Bearing wanted for the ends of a heavily loaded tilt link. The link consists of two steel plates, each 15 mm thick with ends of 34 mm radius, and each end turns on a 39.94 mm pin hardened to 52 HRC. You choose the seat bore in the plate.

Each bearing carries up to 39 kN, at slow back-and-forth turning. Other parts close in on both faces of the plates, so nothing may stand out by more than 0.5 mm. Grease reaches the running face through the pin. The machine stands outdoors. Quantity: 800 a year.

The plate limits the length to 15 mm, and the chamfers of the bore take 1.6 mm of that, so the pressure is 39,000 / (40 x 13.4) = 73 MPa. Greased bronze is good for 25 to 35 MPa in this duty. Hardened steel on a hardened pin takes about 120 when slow and well greased, so the bush is 100Cr6 and runs in EP grease with molybdenum disulphide.

The seat in the plate is bored to 46 mm, which leaves 11 mm of link around the seat and a bush wall of 3 mm. The bush is made 0.08 mm over the seat, 46.08 mm outside, so that the press fit stops it turning with the pin.

A hardened bore can't be reamed after pressing. It is therefore ground to 40.1 mm beforehand, with room to close by an estimated 0.06 mm, which leaves about 0.1 mm on the pin. The bush is turned from bearing tube, hardened, ground inside and out in one holding, and blackened. Chamfers of 0.8 mm lead it into its seat.

CAD program (CadQuery, mm):

```python
"""Link bush."""

import cadquery as cq

front_t = 15
lead_in = 0.8
bush_press = 0.08
link_pin_d = 40
link_bush = (link_pin_d + 0.1, 46, front_t)  # hardened, so not reamed: its bore has room to close as it is pressed in


def ring_section(bore, outside, length, edge=lead_in):
    a, b = bore / 2, outside / 2
    return [(a + edge, 0), (b - edge, 0), (b, edge), (b, length - edge), (b - edge, length), (a + edge, length), (a, length - edge), (a, edge)]


def bush_section(size):
    return ring_section(size[0], size[1] + bush_press, size[2])


def make_link_bush():
    """Hardened and ground; it runs on the hardened link pin in EP grease with molybdenum disulphide."""
    return (
        cq.Workplane("XZ")
        .polyline(bush_section(link_bush))
        .close()
        .revolve(360, (0, 0), (0, 1))
    )


result = make_link_bush()
```
